A torch lifter needs an upright plate that holds its stepper motor over a flat base. Measure z up from the plate's foot and y from the centreline.

The motor is a NEMA 23: pilot 38.1 mm, four M4 screws on a 47.14 mm square, flange 56.4 mm square and 5 mm thick. Its axis is at z 43.5. A 30 mm coupling turns on that axis and reaches through the plate. The foot enters a seat 2 mm deep and 100.12 mm wide, with R2.5 corners and a shoulder 18 mm from the base's end. Two M6 × 25 screws rise from below at y ±16, 9 mm from the base's end, and reach 20.6 mm into the plate.

An M12 × 1.5 cable gland enters from the motor's side at y −38, z 13. A sheet cover rests on top, with M4 screws at y ±29, also 9 mm from the base's end.

The motor weighs 0.7 kg and gives 1 N m at stall. Dusty workshop; 600 a year.

The loads are small, so the interfaces set the size: 18 mm thick to lie flush with the base's end, 100 wide to fill the seat, and 72 high to cover the motor's flange, which ends at 71.7. I mill it from 6061-T6 plate and anodise it black.

The bore is 38.15 mm right through. It centres the motor's pilot and leaves 4 mm round the coupling. The motor's M4 threads are 11 deep, and an M4 × 14 through the 5 mm flange uses 9 of them.

The foot's corners are cut 3 mm at 45 degrees to sit clear of the seat's R2.5. Each M6 hole is plain for its first 10 mm, so the screw can stretch and keep its pull. About 10.6 mm of thread is then engaged.

The gland's thread goes right through, with a lead-in on both faces. The cover's two M4 threads are in the top edge.

The part in build123d (millimetres):

```python
"""Motor plate."""

from build123d import *

AXIS_Z = 51.5  # motor axis, above the base's underside
EDGE = 0.5  # broken edges and lead-ins
PITCH = {3: 0.5, 4: 0.7, 6: 1}  # metric coarse threads
CLEAR = {3: 3.4, 4: 4.5, 6: 6.6}  # clearance holes
CORNERS = ((-1, -1), (1, -1), (1, 1), (-1, 1))
BASE_T = 10
PLATE_SEAT = 2
PLATE_SEAT_R = 2.5
FOOT_Z = BASE_T - PLATE_SEAT
MOTOR_PLATE_T, MOTOR_PLATE_W, MOTOR_PLATE_H = 18, 100, 70 + PLATE_SEAT
PLATE_CORNER = 0.8
FOOT_CORNER, FOOT_CORNER_H = PLATE_SEAT_R + 0.5, PLATE_SEAT + 0.3  # cut off the foot, to past both ends of the seat's round corners
BORE_Z = AXIS_Z - FOOT_Z  # the axis above a plate's foot
FOOT_NECK = 10
FOOT_THREAD = 22.5
MOTOR_FOOT = (-16, 16)
COVER_Y = 29
COVER_THREAD = 6
GLAND_Y = -38
GLAND_Z = 21  # above the base's underside
GLAND_D = 12
MOTOR_HOLES = 47.14
MOTOR_SEAT = 38.15
MOTOR_SCREWS = [(i * MOTOR_HOLES / 2, j * MOTOR_HOLES / 2) for i, j in CORNERS]
MOTOR_THREAD = 11
DOWN = (Align.CENTER, Align.CENTER, Align.MAX)


def facing(origin, outward):
    """The place of a hole's mouth or a screw's head, in a face that looks outward."""
    return Plane(origin=origin, z_dir=outward).location


def plain_hole(d, depth):
    Cylinder(d / 2, depth, align=DOWN, mode=Mode.SUBTRACT)


def lead_in(d, size=EDGE):
    Cone(d / 2 - size, d / 2 + size, 2 * size, align=DOWN, mode=Mode.SUBTRACT)


def tapped_hole(d, depth):
    """A blind thread, drilled three pitches deeper."""
    plain_hole(d, depth)
    plain_hole(d - PITCH[d], depth + 3 * PITCH[d])


def upright_plate(thick, wide, high, foot, top_corner=PLATE_CORNER):
    """The plate's outline and its foot with the screw holes: the origin is the middle of the foot's edge on the motor side."""
    with BuildPart() as plate:
        Box(thick, wide, high, align=(Align.MIN, Align.CENTER, Align.MIN))
        chamfer(plate.edges().filter_by(Axis.X).group_by(Axis.Z)[0], PLATE_CORNER)
        chamfer(plate.edges().filter_by(Axis.X).group_by(Axis.Z)[-1], top_corner)
        chamfer(plate.faces().filter_by(Axis.X).edges(), EDGE)
        with BuildSketch():
            with Locations(*[((1 + i) * thick / 2, j * wide / 2) for i, j in CORNERS]):
                RegularPolygon(FOOT_CORNER, 4)
        extrude(amount=FOOT_CORNER_H, mode=Mode.SUBTRACT)
        with Locations(*[facing((thick / 2, y, 0), (0, 0, -1)) for y in foot]):
            tapped_hole(6, FOOT_THREAD)
            plain_hole(CLEAR[6], FOOT_NECK)
    return plate.part


with BuildPart() as plate:
    add(upright_plate(MOTOR_PLATE_T, MOTOR_PLATE_W, MOTOR_PLATE_H, MOTOR_FOOT))
    with Locations(facing((0, 0, BORE_Z), (-1, 0, 0)), facing((MOTOR_PLATE_T, 0, BORE_Z), (1, 0, 0))):
        plain_hole(MOTOR_SEAT, MOTOR_PLATE_T / 2)  # NEMA 23 pilot; the coupling turns in it
        lead_in(MOTOR_SEAT)
    with Locations(*[facing((0, y, BORE_Z + z), (-1, 0, 0)) for y, z in MOTOR_SCREWS]):
        tapped_hole(4, MOTOR_THREAD)
    with Locations(facing((0, GLAND_Y, GLAND_Z - FOOT_Z), (-1, 0, 0)), facing((MOTOR_PLATE_T, GLAND_Y, GLAND_Z - FOOT_Z), (1, 0, 0))):
        plain_hole(GLAND_D, MOTOR_PLATE_T / 2)
        lead_in(GLAND_D)
    with Locations(*[(MOTOR_PLATE_T / 2, s * COVER_Y, MOTOR_PLATE_H) for s in (-1, 1)]):
        tapped_hole(4, COVER_THREAD)

result = plate.part
```
